Under each side of a drone's spray tank, one part joins the front and rear legs and carries half the tank, up to 700 N in a hard landing. Take the legs' common axis as datum, and lengths from the part's middle. The legs are 32 mm tubes that come in from both ends, stop 1 mm short of the middle, and are held by M5 cross bolts at ±25 mm. The tank's underside is flat, 19 mm above the axis, and ends 17 mm outboard of it in a corner of 14 mm radius. From there the tank's face rises outward at 38°, with M5 threads square to it at ±37 mm, 31 mm outboard of the axis and 30 mm above it. Spray and wash water run over everything, and 4,000 a year are needed for left and right sides together.

The tank's weight should rest on metal, not hang on threads in plastic. So the section has a flat top that lies under the tank, follows its rounded corner, and continues as a 3.5 mm lip up the slanted face. The four M5 positions of a pair of these parts then only keep the tank in place.

This shape is constant along its length, which suits an extrusion in 6063-T6, sawn to 120 mm. That gives each leg almost 60 mm of socket. The bore of 32.4 mm leaves 0.2 mm all round for paint and sliding, with 2.2 mm of wall behind the slot and at least 2.8 mm elsewhere. The lip goes 9 mm past its screws.

Holes of 5.5 mm are drilled for the cross bolts and the tank's screws, all symmetrical about the middle. The same piece, turned half round, therefore fits the other side. A shallow slot, 38 × 8 mm, is milled in the outer face, and powder coating finishes it.

The model, in FreeCAD:

```python
"""Leg sleeve. The legs' axis runs along y at x = 223, z = 96; y = 0 is the part's middle, +x is outboard and +z is up."""

import math
import FreeCAD as App
import Part
from FreeCAD import Vector

LEG_D = 32
SLEEVE_X = 223
SLEEVE_Z = 96
SLEEVE_L = 120
SLEEVE_D = 38
SLEEVE_SLOT = (38, 8, 2)
SLEEVE_SLOT_Z = 107
SLEEVE_BOLTS = 25
TANK_BOLTS = 37
TANK_TOP = 283
TANK_R = 14
TANK_STEP = SLEEVE_Z + SLEEVE_D / 2
TANK_SIDE = [(212, TANK_TOP), (268, 222), (268, 137), (240, TANK_STEP)]


def path(points, radii):
    """Straights through the points, with a tangent arc at each corner."""
    corners = []
    for k, (p, r) in enumerate(zip(points, radii)):
        a = (points[k - 1] - p).normalize()
        b = (points[(k + 1) % len(points)] - p).normalize()
        half = a.getAngle(b) / 2
        reach = r / math.tan(half)
        middle = p + (a + b).normalize() * (r / math.sin(half) - r)
        corners.append((p + a * reach, middle, p + b * reach))
    edges = []
    for k, corner in enumerate(corners):
        edges.append(Part.Arc(*corner).toShape())
        edges.append(Part.LineSegment(corner[-1], corners[(k + 1) % len(corners)][0]).toShape())
    return Part.Wire(edges)


def drilled(at, along, d, depth):
    """A cutter for a hole that starts at a point on the surface."""
    along = Vector(along).normalize()
    return Part.makeCylinder(d / 2, depth + 1, at - along, along)


RAIL_BORE = LEG_D + 0.4
CHINE = [Vector(x, 0, z) for x, z in TANK_SIDE[2:]]  # the tank's slanted face that lies on the sleeve
CHINE_UP = (CHINE[0] - CHINE[1]).normalize()
CHINE_OUT, CHINE_MID, SLEEVE_T = Vector(CHINE_UP.z, 0, -CHINE_UP.x), (CHINE[0] + CHINE[1]) * 0.5, 3.5
SLEEVE_HOLES = [drilled(CHINE_MID + CHINE_OUT * SLEEVE_T + Vector(0, y, 0), CHINE_OUT * -1, 5.5, SLEEVE_T + 1) for y in (TANK_BOLTS, -TANK_BOLTS)]
SLEEVE_HOLES += [drilled(Vector(SLEEVE_X + SLEEVE_D / 2, y, SLEEVE_Z), Vector(-1, 0, 0), 5.5, SLEEVE_D + 1) for y in (SLEEVE_BOLTS, -SLEEVE_BOLTS)]


def sleeve_section():
    r, tip = SLEEVE_D / 2, CHINE_MID + CHINE_UP * 9
    under = tip + CHINE_OUT * SLEEVE_T
    root = under.z - (under.x - SLEEVE_X - r) * CHINE_UP.z / CHINE_UP.x
    corners = [(SLEEVE_X - r, TANK_STEP, 11), (SLEEVE_X - r, SLEEVE_Z - r, 14), (SLEEVE_X + r, SLEEVE_Z - r, 14),
               (SLEEVE_X + r, root, 2), (under.x, under.z, 1), (tip.x, tip.z, 1), (*TANK_SIDE[3], TANK_R)]
    return Part.Face(path([Vector(x, 0, z) for x, z, _ in corners], [c[2] for c in corners]))


def sleeve_slot():
    length, width, depth = SLEEVE_SLOT
    x, r = SLEEVE_X + SLEEVE_D / 2 - depth, width / 2
    y, low, high = length / 2 - r, SLEEVE_SLOT_Z - r, SLEEVE_SLOT_Z + r
    wire = Part.Wire([
        Part.LineSegment(Vector(x, -y, low), Vector(x, y, low)).toShape(),
        Part.Arc(Vector(x, y, low), Vector(x, y + r, SLEEVE_SLOT_Z), Vector(x, y, high)).toShape(),
        Part.LineSegment(Vector(x, y, high), Vector(x, -y, high)).toShape(),
        Part.Arc(Vector(x, -y, high), Vector(x, -y - r, SLEEVE_SLOT_Z), Vector(x, -y, low)).toShape(),
    ])
    return Part.Face(wire).extrude(Vector(depth + 1, 0, 0))


sleeve = sleeve_section().translated(Vector(0, -SLEEVE_L / 2, 0)).extrude(Vector(0, SLEEVE_L, 0))
bore = Part.makeCylinder(RAIL_BORE / 2, SLEEVE_L + 2, Vector(SLEEVE_X, -SLEEVE_L / 2 - 1, SLEEVE_Z), Vector(0, 1, 0))
sleeve = sleeve.cut(bore)
sleeve = sleeve.cut(sleeve_slot())
for hole in SLEEVE_HOLES:
    sleeve = sleeve.cut(hole)

result = sleeve
Part.show(result)
```
